- Guides a round mains cord, 6.2 mm thick, through the wall of a submerged motor housing.
- Datum: the wall's outer face. The wall is 1.8 mm thick, with a hole of 8.6 mm.
- Inside, liquid resin is poured round the cord. It stands about 10 mm above the hole's lowest point until it sets, and must not run out.
- Once set, the resin seals the cord and takes its pull. Outside, the cord must not bend sharply over the hole's edge.
- It is fitted by hand from outside, before the cord is drawn through.
- Fresh water up to 30 °C, for years.
- 150,000 a year.

A soft part can seal both the hole and the cord by its own squeeze, so I make the sleeve in EPDM rubber, which stands constant water. It is pressed and cured round a pin, in a mould parted along its length.

The waist is 8.9 mm across in the 8.6 mm hole, and the bore is 5.9 mm on the 6.2 mm cord. Both are thus squeezed by 0.15 mm a side, enough to hold back 10 mm of resin.

A flange on each face of the wall, 10.8 mm across, buttons the sleeve in place. The inner one is chamfered so that it folds through the hole.

Outside, a tube runs on to 9 mm from the wall. Its thickness falls from 1.6 to 1.1 mm, so it gives more toward its end and spreads the cord's bend.

The model, in OpenSCAD:

```openscad
// Cord sleeve.

$fn = 96;

WALL = 1.8;
CORD_D = 6.2;
CORD_HOLE_R = 4.3;
SQUEEZE = 0.15;

flange = CORD_HOLE_R + 1.1;
waist = CORD_HOLE_R + SQUEEZE;
bore = CORD_D / 2 - SQUEEZE;

// A half section (radius, height) to revolve about Z
module sleeve() {
    rotate_extrude()
        polygon([
            [bore, -WALL - 1.6],
            [flange - 0.8, -WALL - 1.6],
            [flange, -WALL - 0.5],
            [flange, -WALL],
            [waist, -WALL],
            [waist, 0],
            [flange, 0],
            [flange, 1.5],
            [bore + 1.6, 2],
            [bore + 1.1, 9],
            [bore, 9],
        ]);
}

sleeve();
```
